This plate closes the body of a small quadcopter and carries its strapped-on battery and load: 40 N at worst. Datum: x from the middle plane, y aft of the motors' centre, z up from the plate's underside.

M3 screws come from above at x ±14.5, y -126 (camera cheeks); ±12.7, -79.5; ±13, 7 and ±13, 64 (standoffs); ±18.8, -71 and ±20.7, -7 (side panels). Those at y -79.5 must end flush. An accessory mount pulls upward on two M3 press nuts at ±12.7, -91.5; their shank is 4.5 mm, their flange 6 x 1.

A video unit, 33.5 mm square about y -101.8, lies 1 mm below. The cheeks rise at y -131.1, the tail's wall at y 70.5. The tail's lip hangs at z 5, over a 2 mm battery pad. Straps 20 mm wide turn up round the edges at y -36.5 and 39. Outdoors; 2,000 a year. We can't cut carbon sheet.

The lip at 5 mm and the 2 mm pad leave 3 mm for the plate. Phenolic laminate in that thickness is light, insulates, and is routed without a mould.

The longest span between standoffs is 86.5 mm. Even with all 40 N at its middle, and with the hexagonal window taken out of the 39 mm width, the stress is 40 x 86.5/4 x 6/(29.6 x 9) = about 19.5 MPa. The plate can therefore afford windows, which save weight.

It widens to 49 mm only round the rear panel screws and stays at 39 or less where the front strap turns up. It ends 0.3 mm before the tail's wall.

The two screws at y -79.5 get 90° countersinks, drilled from above in a jig. The press nuts go in from below, so the mount's pull seats their flanges. These are sunk 1 mm, because the video unit lies just 1 mm away. All outline corners have a 1.6 mm radius, which suits the cutter.

The model, in CadQuery:

```python
"""Top plate."""

import cadquery as cq

PLATE = 3
M3_CLEAR = 3.2
CORNER = 1.6  # radius of all corners, of the outline and of the windows
CHEEK_HEAD = (14.5, -126)
MOUNT_REAR = (12.7, -91.5)
FRONT_POST, MID_POST, TAIL_POST = (12.7, -79.5), (13, 7), (13, 64)
PANEL_BOLTS = [(18.8, -71), (20.7, -7)]
NUT_SHANK, NUT_HEAD, NUT_HEAD_T = 4.5, 6, 1  # knurled press nut M3
NOSE_Y = -129.4
TAIL_Y = 70.5
TOP_EDGE = [(8, -128.5), (11, NOSE_Y), (18, NOSE_Y), (18, -122.5), (15.8, -119), (15.8, -98), (17.5, -94), (17.5, -79.5), (22.5, -75), (22.5, -66),
            (19.5, -62), (19.5, -21), (24.5, -12.5), (24.5, -4), (18, 3), (18, TAIL_Y - 0.3)]
TOP_SLOTS, TOP_SLOT_W = [(6, -62, 24), (6, 48, 15)], 3.2  # x, y, length
TOP_HEX_Y, TOP_HEX_R = -31, 5.4
TOP_DART = [(4, -17.5), (13.5, -15.5), (9, -9), (4, -7)]
TOP_FORK = [(0, 8), (4.5, 3), (7.2, 6), (2.4, 12), (2.4, 30)]


def both(*places):
    """Each place on the left, then on the right."""
    return [(side * p[0], *p[1:]) for p in places for side in (1, -1)]


def whole(half):
    """An outline from its half on the +x side."""
    return [*half, *((-x, y) for x, y in reversed(half) if x)]


def shape(points):
    """A polygon as thick as the plate, with its corners rounded."""
    return cq.Workplane("XY").polyline(points).close().extrude(PLATE).edges("|Z").fillet(CORNER)


def top_windows():
    """The windows, as a list of solids to cut."""
    windows = [
        cq.Workplane("XY").pushPoints(both((x, y))).slot2D(length, TOP_SLOT_W, 90).extrude(PLATE)
        for x, y, length in TOP_SLOTS
    ]
    windows.append(
        cq.Workplane("XY", origin=(0, TOP_HEX_Y, 0))
        .transformed(rotate=(0, 0, 30))
        .polygon(6, 2 * TOP_HEX_R)
        .extrude(PLATE)
        .edges("|Z")
        .fillet(CORNER)
    )
    dart = shape(TOP_DART)
    windows += [dart, dart.mirror("YZ")]
    windows.append(shape(whole(TOP_FORK)))
    return windows


TOP_HOLES = both(CHEEK_HEAD, FRONT_POST, *PANEL_BOLTS, MID_POST, TAIL_POST)
COUNTERSINK = 6.8  # ISO 10642 M3

plate = shape(whole(TOP_EDGE))
for window in top_windows():
    plate = plate.cut(window)

top = cq.Workplane("XY", origin=(0, 0, PLATE))
underside = cq.Workplane(cq.Plane(origin=(0, 0, 0), xDir=(-1, 0, 0), normal=(0, 0, -1)))

plate = (
    plate.copyWorkplane(top)
    .pushPoints(TOP_HOLES)
    .hole(M3_CLEAR)
    .copyWorkplane(underside)
    .pushPoints(both(MOUNT_REAR))
    .cboreHole(NUT_SHANK, NUT_HEAD + 0.2, NUT_HEAD_T)
    .copyWorkplane(top)
    .pushPoints(both(FRONT_POST))
    .cskHole(M3_CLEAR, COUNTERSINK, 90)  # flush, at the pad's edge
)

result = plate
```
